A side guard on a combat robot is held by two M4 screws that pass through the loop of the drive belt. Something must keep the guard at its distance and carry the clamping force; allow 500 N.

Measured outward from the frame rail's face:
- The guard's inner face is at 9.0.
- The belt is 6 wide and runs from 2.25 to 8.25. Its teeth are 0.75 high and point inward.
- From the screw's centre, the tips of the upper run's teeth are 12.8 mm away at the front position and 11.05 at the rear one. The lower run is at least 14.8 away.

The rail is pocketed behind the belt, and a slack belt pushed sideways must not drop into the pockets near the screws. The rail's threaded insert is 6.5 across. One design serves both positions, four to a robot: eight a year.

This is a tube in compression with a belt round it. I print it in PETG, standing on its flange and solid, so that the screw's force runs straight through the layers.

The length is 9.0, the distance from rail to guard. The body is 10 across with a 4.5 bore: 500 N on 63 mm² is 8 MPa, and the belt's teeth stay 6 mm away.

Against the rail it spreads into a flange 24 across and 1.2 thick. That leaves 1.05 to the belt's edge, so a belt running true never touches it. At the rear position the flange reaches about 1 mm under the upper run's teeth and catches a belt pushed inward. At the front the belt must first sag by about 0.8 mm before the flange holds it, and the lower run must rise by about 3, which I accept for the sake of a single part. A short cone joins flange and body.

The part in build123d (millimetres):

```python
"""Guard spacer. Stands inside the belt. Its flange keeps the belt off the rail's pockets."""

from build123d import *

OUTER_OUT = 68
M4_LOOSE = 4.5
GUARD_IN = 77
SPACER_D, SPACER_FLANGE_D = 10, 24


def rounded(corners, radius=0):
    """A polygon. A third number at a corner is its own radius."""
    with BuildSketch() as s:
        Polygon(*[c[:2] for c in corners], align=None)
        for c in corners:
            if r := (c[2] if len(c) > 2 else radius):
                fillet(s.vertices().sort_by_distance((*c[:2], 0))[0], r)
    return s.sketch


def turned(points):
    """A solid of revolution about z through (radius, z)."""
    with BuildPart() as p:
        revolve(Plane.XZ * rounded(points), Axis.Z)
    return p.part


length = GUARD_IN - OUTER_OUT

result = turned([(M4_LOOSE / 2, 0), (SPACER_FLANGE_D / 2, 0), (SPACER_FLANGE_D / 2, 1.2), (SPACER_D / 2 + 1, 1.2), (SPACER_D / 2, 2.2), (SPACER_D / 2, length), (M4_LOOSE / 2, length)])
```
